Seven end stops on a palletizing robot need a soft face, so that a slow touch during setting-up does not ring through the gears. One pad should serve all seven places.

- It sits on flat steel, iron or aluminium lands. The tightest flats measure 30 x 53, 46 x 36 and 65 x 40 mm.
- The other side is met by a flat metal face.
- At the end of normal travel about 16 mm remain between land and striking face at the tightest place; the pad must not touch there.
- Worst blow: 40 kN in a runaway. The metal behind takes that, and the pad may be lost.
- Grease and oil mist, dust.
- Fitters replace it on site.
- 1050 a year.

One plain block for every land means one tool and one spare. It is 26 x 30 mm: 26 fits the 30 mm land and 30 fits the 36 mm one. At 12 mm thick it stays about 4 mm clear at the end of normal travel.

NBR withstands the grease. The pad is cut from 12 mm strip on a steel-rule die, which costs little and needs no mould. The 3 mm corners suit the bent rule and give glue no sharp corner to peel from. There are no holes, so no screw head can meet the striking face.

In a runaway, 40 kN on about 770 mm² is 52 MPa. The rubber is crushed and the stop behind it does the work, as the brief allows.

The model, in build123d:

```python
"""Buffer."""

from build123d import *

BUFFER, BUFFER_CORNER = (26, 30, 12), 3


def outline(corners, r=0):
    with BuildSketch() as shape:
        Polygon(*corners, align=None)
        if r:
            fillet(shape.vertices(), r)
    return shape.sketch


def patch(xs, ys, r):
    return outline([(xs[0], ys[0]), (xs[1], ys[0]), (xs[1], ys[1]), (xs[0], ys[1])], r)


def both(half):
    return -half, half


with BuildPart() as pad:
    extrude(patch(both(BUFFER[0] / 2), both(BUFFER[1] / 2), BUFFER_CORNER), BUFFER[2])

result = pad.part
```
